On a robot's wrist, the tool's electric socket and air coupling need a holder where an operator can unplug them. It mounts on a flat upright wall with two M6 threads, one 40 mm above the other. Both fittings point forward, and their seats lie 41 mm ahead of the threads. Their axes stand 36 mm off the wall, the coupling's 4 mm and the socket's 36 mm above the lower thread. Each fitting has an M16 barrel, a hexagon 24 mm across flats, and a lock nut behind the panel. Plugging in pushes with about 60 N. The wrist moves fast in dusty air; 400 a year.

Two flat faces at right angles do everything that is asked: one lies on the wall, the other carries the fittings. That is a single bend in 2 mm DC01 sheet, laser-cut with its holes and powder-coated against rust. A milled angle would carry no more and waste most of its block.

The piece is 72 mm high. Both 16.5 mm holes then sit 20 mm from an edge, and their 32 mm spacing leaves at least 4 mm between the hexagons. The front face runs 22 mm past their axes, and the wall side is about 56 mm long.

A push of 60 N, 35 mm off the wall leg, gives 2.1 N m. The weakest section runs through the two 6.6 mm screw holes, where 59 mm of sheet is left; the stress there is about 54 MPa, which soft sheet takes easily. The bend has a 3 mm inner radius, and the edges are broken by 0.25 mm for the hands that reach in.

The part in CadQuery (millimetres):

```python
"""Tool bracket. x points forward and z up, from the piece's lower edge. The wall's face is the plane y = 124, and its lower thread is at x = 395, z = 16."""

import cadquery as cq

BURR = 0.25
CLEAR = {4: 4.5, 5: 5.5, 6: 6.6, 8: 9, 10: 11, 12: 13.5, 16: 17.5, 20: 22, 24: 26}
FORK_IN = 37
LUG_Y = 250
LUG_T = 55
UPRIGHT_Y = LUG_Y - 2 * FORK_IN
BRACKET_X, BRACKET_Z, BRACKET_SCREWS, COUPLING_Z = 435, (88, 160), [(395, 104), (395, 144)], (140, 108)  # tool socket and air coupling
COVER_T = 2
CLIP_HEIGHT = 36

UPRIGHT_IN = UPRIGHT_Y - LUG_T + 3
COUPLING_Y = UPRIGHT_IN - CLIP_HEIGHT

back, front = 380, BRACKET_X + COVER_T / 2
end = COUPLING_Y - 22
bend = 2.5 * COVER_T  # outer radius, for an inner radius of 1.5 t

piece = (
    cq.Workplane("XY")
    .moveTo(back, UPRIGHT_IN)
    .lineTo(front - bend, UPRIGHT_IN)
    .tangentArcPoint((front, UPRIGHT_IN - bend), relative=False)
    .lineTo(front, end)
    .lineTo(front - COVER_T, end)
    .lineTo(front - COVER_T, UPRIGHT_IN - bend)
    .tangentArcPoint((front - bend, UPRIGHT_IN - COVER_T), relative=False)
    .lineTo(back, UPRIGHT_IN - COVER_T)
    .close()
    .extrude(BRACKET_Z[1] - BRACKET_Z[0])
    .faces("|Z or <X or <Y")
    .edges()
    .chamfer(BURR)
)

screws = (
    cq.Workplane("XZ", origin=(0, UPRIGHT_IN + COVER_T, 0))
    .pushPoints([(x, z - BRACKET_Z[0]) for x, z in BRACKET_SCREWS])
    .circle(CLEAR[6] / 2)
    .extrude(3 * COVER_T)
)
couplings = (
    cq.Workplane("YZ", origin=(BRACKET_X, 0, 0))
    .pushPoints([(COUPLING_Y, z - BRACKET_Z[0]) for z in COUPLING_Z])
    .circle(16.5 / 2)
    .extrude(COVER_T, both=True)
)

result = piece.cut(screws).cut(couplings)
```
